An air cylinder turns a robot's wrist through a link, and the joint between rod and link is to be designed. The rod ends in a shoulder with an M10 x 1.25 stud, 16 mm long; it pushes with 628 N, pulls with 572 N and travels 31 mm. The link is 10 mm thick with a rounded end of 7 mm radius, and turns on a 6 mm pin whose axis lies 36 mm below the shoulder. It leans up to 11 degrees, which pushes the joint sideways with about 125 N. The rod shouldn't take that. A 25 mm bore in an aluminium housing surrounds the joint; at the top of the travel it runs from 45 mm below the shoulder to 9 mm above it, where the cylinder closes it. 300 a year, cycling day and night.

If the joint itself slides in the bore, the housing takes the side push and the rod stays straight. So the eye is a round crosshead, turned from C45 and nickel-plated against rust, 24.95 mm across for 0.05 mm of play in the grease.

It is 44 mm long. The stud's thread goes 18.5 mm into the top. A slot 10.4 mm wide and 17 mm deep takes the link from below, with 0.2 mm on either side, and about 5 mm of solid metal remains between the slot and the tapped hole's end.

The pin is pressed into a 5.98 mm reamed hole across the slot, 8 mm from the lower end. It is held on both sides, so its shear is 628 / (2 x 28) = 11 N/mm². A 0.5 mm chamfer on the lower edge helps the eye into the bore.

Without a vent, the eye would shut off the bore below the cylinder like a piston: round the 12 mm rod each stroke shifts 0.785 x (25² - 12²) x 31 = 11,700 mm³ of air, which could only leave through the greased gap and would take the grease with it. So a 3 mm hole runs from the top face down into the slot, over the middle of the slot's width and 8.7 mm from the eye's axis; that leaves 2.2 mm of wall to the thread and as much to the outside.

The part in CadQuery (millimetres):

```python
"""Rod eye. Its top, on which the rod's shoulder bears, lies at z = 285, and the pin's axis at z = 249, along x."""

import cadquery as cq

LEAD_IN = 0.5
DOWEL_SEAT = {4: 3.98, 6: 5.98, 8: 7.98}  # reamed, for ISO 2338 m6
FINAL_BOTTOM = 388
ARM_FOOT_Z = (373, FINAL_BOTTOM)
WRIST_CYLINDER = dict(bore=40, stroke=35, side=52, long=79, holes=19, hole=5.2, rod=12, out=9, stud=16, thread=10, pitch=1.25)
FORK_Z = (166, ARM_FOOT_Z[0] - WRIST_CYLINDER["long"])
EYE_PIN_Z = 249
EYE_D = 24.95
EYE_SLOT = 17
EYE_VENT_D = 3
EYE_VENT_Y = 8.7  # between the thread and the outside
LINK_T = 10
PLAY = 0.2

bottom, top = EYE_PIN_Z - 8, FORK_Z[1] - WRIST_CYLINDER["out"]
thread_depth = WRIST_CYLINDER["stud"] + 2.5

slot = (
    cq.Workplane("XY", origin=(0, 0, bottom))
    .rect(LINK_T + 2 * PLAY, 2 * EYE_D)
    .extrude(EYE_SLOT)
)
pin_hole = (
    cq.Workplane("YZ", origin=(0, 0, EYE_PIN_Z))
    .circle(DOWEL_SEAT[6] / 2)
    .extrude(EYE_D, both=True)
)

eye = (
    cq.Workplane("XY", origin=(0, 0, bottom))
    .circle(EYE_D / 2)
    .extrude(top - bottom)
    .faces("<Z")
    .chamfer(LEAD_IN)
    .cut(slot)
    .cut(pin_hole)
)

# the thread, with the tap drill's run beyond
eye = (
    eye.faces(">Z")
    .workplane(origin=(0, 0, top))
    .cboreHole(
        WRIST_CYLINDER["thread"] - WRIST_CYLINDER["pitch"],
        WRIST_CYLINDER["thread"],
        thread_depth,
        depth=thread_depth + 3 * WRIST_CYLINDER["pitch"],
    )
    .pushPoints([(0, EYE_VENT_Y)])
    .hole(EYE_VENT_D)  # lets the air above the eye out through the slot
)

result = eye
```
